Crews must still be able to read a lifting block's load rating when its paint has worn off, after years of rain, mud and rough handling. The carrier for that marking, one on each of 4,000 blocks a year, goes on the flat outer face of a 6 mm steel side plate. Measured up from the plate's pivot, the face is free from 18 to 93 mm, between two nuts, and it narrows from about 108 mm wide at the lower end to 73 mm at the upper.

The marking has to outlast paint, so it goes on bare metal that does not rust: brass C260 sheet, 0.5 mm thick, laser cut and tumbled.

It measures 60 x 42 mm. Centred 52 mm above the pivot, it stays 13 mm from the free area's lower end and 20 mm from its upper end, and at least 11 mm inside the sloping edges, where the side plate takes the knocks.

Glue would have to hold on paint that wears away, so the plate is riveted. Four 2 mm holes, 3 mm in from the edges, take 1.6 mm drive rivets with some play for the drilled holes behind. The corners are rounded to 2 mm so that they do not catch gloves.

The sheet is cut blank; the lettering is still to be laid out.

The model, in FreeCAD:

```python
"""Rating plate. The origin is its centre, 52 mm above the side plate's pivot; Y points up, and the back lies on the side plate at Z = 0."""

import FreeCAD as App
import Part
from FreeCAD import Vector

LABEL_W = 60
LABEL_H = 42
LABEL_T = 0.5
LABEL_R = 2
LABEL_INSET, LABEL_HOLE = 3, 2
STUDS = [(i * (LABEL_W / 2 - LABEL_INSET), j * (LABEL_H / 2 - LABEL_INSET)) for i in (-1, 1) for j in (-1, 1)]

label = Part.makeBox(LABEL_W, LABEL_H, LABEL_T, Vector(-LABEL_W / 2, -LABEL_H / 2, 0))
corners = [e for e in label.Edges if abs(e.tangentAt(e.FirstParameter).z) > 0.99]
label = label.makeFillet(LABEL_R, corners)
label = label.cut([Part.makeCylinder(LABEL_HOLE / 2, LABEL_T + 2, Vector(x, y, -1)) for x, y in STUDS])

result = label
Part.show(result)
```
